- One of four parallel links that raise a camera head by hand through 70° and keep it level.
- Datum: rear pivot, with the link's long axis toward the front pivot; mm.
- Pivots 215.2 apart, the same as on the other links. Each takes a pressed polymer bush of 12 mm outside diameter, whose 1 mm flange lies on the lug behind.
- Across its thickness: lug faces at 0, a fixed steel plate alongside at 7.
- A stop peg, 9 across, stands 19.7 forward and 8.8 below the axis when the lift is folded. It must touch only if the link is bent down.
- Compression up to 300 N in use; a pull of 3.5 kN if the crawler falls on its camera.
- Wet, gritty, often hosed down.
- Quantity: 200 a year.

Between the bush's flange and the fixed plate there are 6 mm. A 5 mm plate uses them and keeps 1 mm of air. Aluminium 6061 is laser-cut to outline and anodised. The two bush seats are reamed together, because an error in the 215.2 mm would tilt the head or bind the linkage.

Buckling across the thin direction is the case to check. The waist is 16.5 mm deep, so the link buckles at π² × 69,000 × 172/215.2² = 2.5 kN, far above 300 N. The ends are rounded to 10.5 mm radius, which leaves 4.5 mm of metal round each bush.

A shallow notch in the lower edge clears the stop peg by 0.3 mm when folded, and 14.5 mm of depth remain above it. Two further 5 mm holes lie near the rear pivot. A fall strains the lower one most: 3,500/57.5 + 3,500 × 3.9 × 9.9/1,315 = 164 MPa, which 6061-T6 bears.

The part in FreeCAD (millimetres):

```python
"""Lower link. The rear pivot is at the origin and the front one toward -x; y is up.
z = 0 is the face on the bushes' flanges, 1 mm out from the lugs."""

import FreeCAD as App
import Part
from FreeCAD import Vector
from math import atan2, degrees, hypot, sin, tan

LOWER_PIVOT = (207, 41)
LINK_RUN = 215
LINK_RISE = 9
LINK_L, LINK_SLOPE = hypot(LINK_RUN, LINK_RISE), degrees(atan2(LINK_RISE, LINK_RUN))
LINK_T = 5
PIVOT_BUSH = (10, 12, 6)
LINK_STOP = (187, 33)
STOP_D = 9
LOWER_LINK_HOLES = [(-46, 5.5), (-36, -1.5)]
Z = Vector(0, 0, 1)


def outline(points):
    """A face through points (x, y); a third number rounds that corner."""
    corners, runs = [Vector(p[0], p[1], 0) for p in points], []
    for k, point in enumerate(points):
        here, size = corners[k], point[2] if len(point) > 2 else 0
        if not size:
            runs.append([here])
            continue
        back = (corners[k - 1] - here).normalize()
        ahead = (corners[(k + 1) % len(points)] - here).normalize()
        half = back.getAngle(ahead) / 2
        leg = size / tan(half)
        crest = here + (back + ahead).normalize() * (size / sin(half) - size)
        runs.append([here + back * leg, crest, here + ahead * leg])
    edges = []
    for before, run in zip(runs[-1:] + runs, runs):
        if (run[0] - before[-1]).Length > 1e-6:
            edges.append(Part.LineSegment(before[-1], run[0]).toShape())
        if len(run) == 3:
            edges.append(Part.Arc(*run).toShape())
    return Part.Face(Part.Wire(edges))


def box(u0, u1, v0, v1, corner=0):
    return outline([(u0, v0, corner), (u1, v0, corner), (u1, v1, corner), (u0, v1, corner)])


def holes(places, d, depth):
    """Cutters for holes along z, from z = 0 up."""
    return [Part.makeCylinder(d / 2, depth, Vector(x, y, 0)) for x, y in places]


screws = LOWER_LINK_HOLES

stop = App.Rotation(Z, LINK_SLOPE).multVec(Vector(LINK_STOP[0] - LOWER_PIVOT[0], LINK_STOP[1] - LOWER_PIVOT[1], 0))
link = outline([(-LINK_L - 10.5, -10.5, 10.5), (-LINK_L + 10, -10.5, 4), (-LINK_L + 16, -6, 4), (-15, -6), (-11, -10.5, 3), (10.5, -10.5, 10.5), (10.5, 10.5, 10.5), (-LINK_L - 10.5, 10.5, 10.5)]).extrude(Z * LINK_T)
link = link.cut(box(stop.x - 6, stop.x + 6, stop.y - 6, stop.y + STOP_D / 2 + 0.3, 4).extrude(Z * LINK_T))  # meets its stop only when the link is bent down
link = link.cut(holes([(0, 0), (-LINK_L, 0)], PIVOT_BUSH[1], LINK_T))
link = link.cut(holes(screws, 5, LINK_T))  # M5

result = link.removeSplitter()
Part.show(result)
```
